- Where it sits: in the welded rear frame of a 400 kg load carrier, between the bracket of the single rear caster and the frame's left side wall.
- Floor: a steel plate 5 mm thick; its top is the datum for heights.
- Bracket: an upright steel wall, flat up to 49 mm, where its bend begins.
- Side wall: 10 mm steel, parallel to the bracket's wall and 40 mm from it, flat up to 52 mm.
- Load: the caster pushes up with 2.1 kN at most. It stands nearer this side wall, which takes about 1.6 kN of that through this piece.
- The load comes and goes with each of 600,000 lifts.
- It must find its own place before it is joined.
- Quantity: 500 a year.

This is a short web that carries shear from the bracket to the side wall, so a flat laser-cut plate standing on the floor does the job. S235 of 5 mm welds well to its neighbours.

The bending is greatest at the bracket: 1.6 kN x 40 mm = 64 N m. There the plate uses the full 49 mm of flat wall, which gives 64,000 / (5 x 49² / 6) = 32 MPa even without help from the floor. At the side wall mostly shear is left, so the top edge slopes down to 29 mm: 1600 / (29 x 5) = 11 MPa. Both values are low because the welds, with their repeated load, are weaker than the plate.

One tenon, 14 mm long and 4 mm deep, drops into a slot in the floor and places the gusset for welding. It ends 1 mm short of the floor's underside.

The model, in build123d:

```python
"""Caster gusset."""

from functools import cache
from build123d import *

CLEARANCE = 25
REAR_CASTER = (288, -110)
CASTER_H = 84
CASTER_ROOM = 108
CASTER_BRACKET_T = 5
PAN_T = 5
PAN_TOP = CLEARANCE + PAN_T
DRIVE_CHEEK_Y = 209
RIB_T = 5
RIB_H = 29
RIB_HORN = (184, 199, 60)
TENON_L = 14
TENON_H = 4
CASTER_RIB_TENONS = {1: (0, 180), -1: (-191,)}
CASTER_HORN_TIP, CASTER_HORN_R = 6, 30  # width of the tip and radius of the blend of the caster rib's horn


def block(w, h, z0, z1, at=(0, 0), r=0, mode=Mode.ADD, on=Plane.XY):
    extrude(on.offset(min(z0, z1)) * oblong(w, h, r, at), abs(z1 - z0), mode=mode)


def oblong(w, h, r=0, at=(0, 0)):
    with BuildSketch() as sketch, Locations(at):
        RectangleRounded(w, h, r) if r else Rectangle(w, h)
    return sketch.sketch


def outline(points, radii=0):
    """A polygon with one radius for all corners, or one for each."""
    points = list(points)
    radii = list(radii) if isinstance(radii, (list, tuple)) else [radii] * len(points)
    if sum(a[0] * b[1] - a[1] * b[0] for a, b in zip(points, points[1:] + points[:1])) < 0:
        points, radii = points[::-1], radii[::-1]
    with BuildSketch() as sketch:
        Polygon(*points, align=None)
        for point, r in zip(points, radii):
            if r:
                fillet(sketch.vertices().sort_by_distance((*point, 0))[0], r)
    return sketch.sketch


def tenons(along, t, foot=PAN_TOP):
    """Under the edge of an upright plate."""
    for at in along:
        block(TENON_L, TENON_H, 0, t, (at, foot - TENON_H / 2))


@cache
def make_caster_rib(side=1):
    """Side -1 is this gusset; side 1 is the longer rib on the bracket's other side, which ends in a horn.
    Drawn lying flat: x runs across the vehicle from its middle, y is the height above the floor's top, and z the thickness."""
    y, high = REAR_CASTER[1] + side * (CASTER_ROOM / 2 + CASTER_BRACKET_T), CASTER_H - CASTER_BRACKET_T - PAN_TOP
    horn = [(DRIVE_CHEEK_Y, high), (DRIVE_CHEEK_Y - CASTER_HORN_TIP, high), (RIB_HORN[0], RIB_H)]
    end, radii = (horn, [0, 0, 0, 0, CASTER_HORN_R, 0]) if side > 0 else ([(-DRIVE_CHEEK_Y, RIB_H)], 0)
    with BuildPart() as rib:
        extrude(outline([(y, 0), (side * DRIVE_CHEEK_Y, 0), *end, (y, high)], radii), RIB_T)
        tenons(CASTER_RIB_TENONS[side], RIB_T, 0)
    return rib.part


result = make_caster_rib(-1)
```
